A robot's turntable has a 68 mm round opening on top, through which fitters reach the screws of the joint below. It needs a lid that keeps dust out and comes off for service; 300 a year. With the opening's centre as datum, the milled seat round it is 86 mm across, but in front it ends 38 mm from the centre, where the casting slopes away. Four M3 threads lie on a 77 mm circle, at 45° to the front. The upper arm swings over the lid. At its end stop its underside is 3.5 mm above the seat plane at 38 mm in front, and only 1.7 mm at 42 mm. The lid carries no load.

With no load and only a few millimetres of headroom, a flat sheet is enough. I use 1.5 mm aluminium, cut by laser with its four 3.4 mm holes, so it needs no tool and no further machining.

The disc is 84 mm across. That fits inside the 86 mm seat and overlaps the opening by 8 mm, which leaves metal on both sides of the screw holes.

In front a full disc would overhang the end of the seat, and the arm would pass only about 0.2 mm above its edge. I cut it straight at 38 mm from the centre. The edge then ends with the seat, and the arm clears it by about 2 mm at the stop. The overlap is still 4 mm there.

The part in FreeCAD (millimetres):

```python
"""Hatch."""

import math
import FreeCAD as App
import Part
from FreeCAD import Vector


def polar(radius, angle):
    return radius * math.cos(math.radians(angle)), radius * math.sin(math.radians(angle))


def bolt_circle(pcd, count, first=0):
    return [polar(pcd / 2, first + 360 * k / count) for k in range(count)]


CLEAR = {3: 3.4, 4: 4.5, 5: 5.5, 6: 6.6, 10: 11}
HATCH = 84
HATCH_PLATE = 1.5
HATCH_FLAT = 38
HATCH_SCREWS = bolt_circle(77, 4, first=45)


disc = Part.makeCylinder(HATCH / 2, HATCH_PLATE)
flat = Part.makeBox(HATCH - HATCH_FLAT, 2 * HATCH, HATCH_PLATE + 2, Vector(HATCH_FLAT, -HATCH, -1))
holes = [Part.makeCylinder(CLEAR[3] / 2, HATCH_PLATE + 2, Vector(x, y, -1)) for x, y in HATCH_SCREWS]

result = disc.cut([flat] + holes)
Part.show(result)
```
